- Covers the pump and circuit board of a processor's water block; the fitter also lifts the block by it.
- Datum: the processor's face and the block's centre, with y toward the hoses.
- Stands over a metal frame whose top is at 10.5 mm; two ribs on it measure 71.2 mm across their outsides.
- Tallest part inside: 36 mm.
- Fixing: two posts at x ±30, y 0, tops at 27 mm, for 2.2 mm screws.
- Carries a metal cover, 73 x 82 x 2 mm, with 2.5 mm thread-forming screws at ±33.3, ±38.
- Two hose elbows, 9.6 mm across, leave the +y end at x ±13, height 18 mm. A 2.6 mm lead leaves the -x side at y -13, height 24.8 mm. All are in place before the shell.
- Clamps at the corners leave 85.6 mm along y.
- 10,000 a year.

Everything that leaves the block is already there when the shell goes on, so each opening runs down to the lower edge. Two arches, 10.2 mm wide at the elbows' height, drop over them. The lead's slot is 2.3 mm at its top and grips the 2.6 mm lead.

It is moulded in flame-retardant PC-ABS, since it encloses a powered board, with 1.6 mm walls and 1° of draft. No slide is needed, as the arches are open below.

The outside is 75 x 84 mm at the foot, apart from a small tab between the elbows. That gives 0.3 mm beside each rib and 0.8 to the clamps. The lower edge stops 0.4 mm above the frame, so the shell rests on its posts. The roof's underside is at 37.9 mm, 1.9 over the tallest part.

Two wells reach down from the roof to the posts, so short screws hold the shell and the cover hides them. Four corner bosses take the cover's screws in holes 6.8 mm deep.

The model, in CadQuery:

```python
"""Shell."""

from math import radians, tan
import cadquery as cq

DRAFT = 0.6
LEAD_D, LEAD_GRIP = 2.6, 2.3  # the lead, and the slot that pinches it where it leaves
PLATE_T = 4.5
PLATE_SCREWS = [(i * 30, y) for i in (-1, 1) for y in (-24, 0, 24)] + [(0, -34), (0, 34)]
FRAME_T = 5.5
FRAME_RIB = (2.6, 13)
FOOT_H = 0.5
FRAME_Z = PLATE_T + FOOT_H + FRAME_T
PORT_PITCH = 26
PORT_Z = 18
PORTS = (-PORT_PITCH / 2, PORT_PITCH / 2)
ELBOW_D = 9.6
POST_Z = 27
POSTS = [p for p in PLATE_SCREWS if p[1] == 0]
SHELL_W, SHELL_L, SHELL_R, SHELL_WALL, SHELL_Z0, SHELL_Z1, LEAD_Y = 75, 84, 3.5, 1.6, FRAME_Z + 0.4, 39.5, -13
LEAD_Z = FRAME_Z + FRAME_RIB[1] + LEAD_D / 2  # the pump's lead leaves over the frame's rib
COVER_SCREWS = [(i * 33.3, j * 38) for i in (-1, 1) for j in (-1, 1)]


def pins(spots, d, z0, z1, draft=DRAFT):
    """Round bosses or cored holes, d across at z0 and narrowing toward z1."""
    h = abs(z1 - z0)
    cone = cq.Solid.makeCone(
        d / 2, d / 2 - h * tan(radians(draft)), h, cq.Vector(0, 0, 0), cq.Vector(0, 0, 1 if z1 > z0 else -1)
    )
    return cq.Workplane("XY", origin=(0, 0, z0)).pushPoints(spots).eachpoint(lambda loc: cone.moved(loc), True)


def shell_body(inset, z1):
    """The shell's drafted block, inset from the outside and reaching up to z1."""
    outline = (
        cq.Sketch()
        .rect(SHELL_W - 2 * inset, SHELL_L - 2 * inset)
        .vertices()
        .fillet(SHELL_R - inset)
        .reset()
    )
    return cq.Workplane("XY", origin=(0, 0, SHELL_Z0)).placeSketch(outline).extrude(z1 - SHELL_Z0, taper=1)


roof = SHELL_Z1 - SHELL_WALL
result = (
    shell_body(0, SHELL_Z1)
    .union(pins([(0, SHELL_L / 2 + 2.5)], 8, SHELL_Z0, SHELL_Z0 + 1.5))
    .cut(shell_body(SHELL_WALL, roof))
    .union(pins(COVER_SCREWS, 5.8, roof, SHELL_Z1 - 8.2))
    .cut(pins(COVER_SCREWS, 2.1, SHELL_Z1, SHELL_Z1 - 6.8))
    # Two wells that are screwed to the housing's posts
    .union(pins(POSTS, 7.8, roof, POST_Z))
    .cut(pins(POSTS, 5.2, SHELL_Z1, POST_Z + 2))
    .cut(pins(POSTS, 2.5, POST_Z + 2, POST_Z))
)

# Arches over the elbows, and a slot that grips the lead and leads it down
for plane, offset, spots, w, z in (
    ("XZ", -SHELL_L / 2, PORTS, ELBOW_D + 0.6, PORT_Z),
    ("YZ", -SHELL_W / 2, [LEAD_Y], LEAD_GRIP, LEAD_Z),
):
    foot = w / 2 + (z - SHELL_Z0) * tan(radians(3))
    for x in spots:
        arch = (
            cq.Workplane(plane)
            .workplane(offset=offset)
            .moveTo(x - foot, SHELL_Z0)
            .lineTo(x - w / 2, z)
            .threePointArc((x, z + w / 2), (x + w / 2, z))
            .lineTo(x + foot, SHELL_Z0)
            .close()
            .extrude(2 * SHELL_WALL)
        )
        result = result.cut(arch)
```
